- Rear edge of a lifting hood with a large window; carries the hinges.
- Datum: hinge axis, y 0 and z 0, with y toward the front; x 0 in the hood's middle.
- Hood: sheet steel, outer face at z -4. Its window is open at the back and 850 wide; the bar closes it and is joined to the strips at both sides.
- Hinges: two, at x ±320, lying on the outer face; each has two M4 screws at 23 to either side of its middle, y 13.
- Pane: lies against the underside of the sheet and starts at y 20.
- Roof edge: 2 behind the axis. The hood swings up by 58 degrees.
- Load: up to 150 N at each hinge, from gas springs and hand.
- Quantity: 600 a year.

The bar spans 850 and is held only at its ends, 105 outside each hinge. Each hinge therefore bends it with 150 x 105 = 15.8 N m. A flat strip of the hood's 1.9 sheet, 28 wide, has a section modulus of 17 mm³ and would see over 900 MPa. With a lip folded down by 20 it has about 200 mm³, and the stress is about 80 MPa.

So it is a plain angle, 28 by 20, laser cut and folded once, in the same steel as the hood, so that it can be welded in and coated with it. The lip stands 2 in front of the axis and swings away from the roof as the hood opens.

The top leg reaches to y 30 and overlaps the pane by 10, enough to bond it. Four M4 threads are cut straight into the sheet, as without them the hinges can't be screwed to the bar. Their holes are 3.3 for tapping, at x ±297 and ±343, y 13, between the bend and the pane.

The model, in CadQuery:

```python
"""Hinge bar. Closes the window's frame at the back.

Drawn in the machine's coordinates: y points to the back, the hinge axis lies at y -785 and z 1448, and the hood's middle at x -62.5.
The four holes for the hinges' M4 screws are drawn at 3.3, for tapping.
"""

import cadquery as cq

T = 1.9
HEIGHT = 1444
NARROW_X, WIDE_X = -520, 395  # sides of the opening in which the hood lies
ROOF_Y = 783
HOOD_X = (NARROW_X + 2, WIDE_X - 2)
HOOD_AXIS = (-ROOF_Y - 2, HEIGHT + 4)
HOOD_MID = sum(HOOD_X) / 2
WINDOW_W = 850
WINDOW_Y = -815
HINGE_SCREWS_X = (-343, -297, 297, 343)  # from the hood's middle
HINGE_SCREWS_Y = HOOD_AXIS[0] - 13
TAP_DRILL = 3.3  # M4

bar_y = HOOD_AXIS[0] - 2

bar = (
    cq.Workplane("YZ", origin=(HOOD_MID, 0, 0))
    .polyline([
        (bar_y, HEIGHT - 20),
        (bar_y, HEIGHT),
        (WINDOW_Y, HEIGHT),
        (WINDOW_Y, HEIGHT - T),
        (bar_y - T, HEIGHT - T),
        (bar_y - T, HEIGHT - 20),
    ])
    .close()
    .extrude(WINDOW_W / 2, both=True)
)

# The bend: inside radius T, outside radius 2 * T
bar = bar.edges(cq.selectors.NearestToPointSelector((HOOD_MID, bar_y - T, HEIGHT - T))).fillet(T)
bar = bar.edges(cq.selectors.NearestToPointSelector((HOOD_MID, bar_y, HEIGHT))).fillet(2 * T)

# Holes for the hinges' screws, through the top leg
holes = (
    cq.Workplane("XY", origin=(HOOD_MID, HINGE_SCREWS_Y, HEIGHT - T - 1))
    .pushPoints([(x, 0) for x in HINGE_SCREWS_X])
    .circle(TAP_DRILL / 2)
    .extrude(T + 2)
)
bar = bar.cut(holes)

result = bar
```
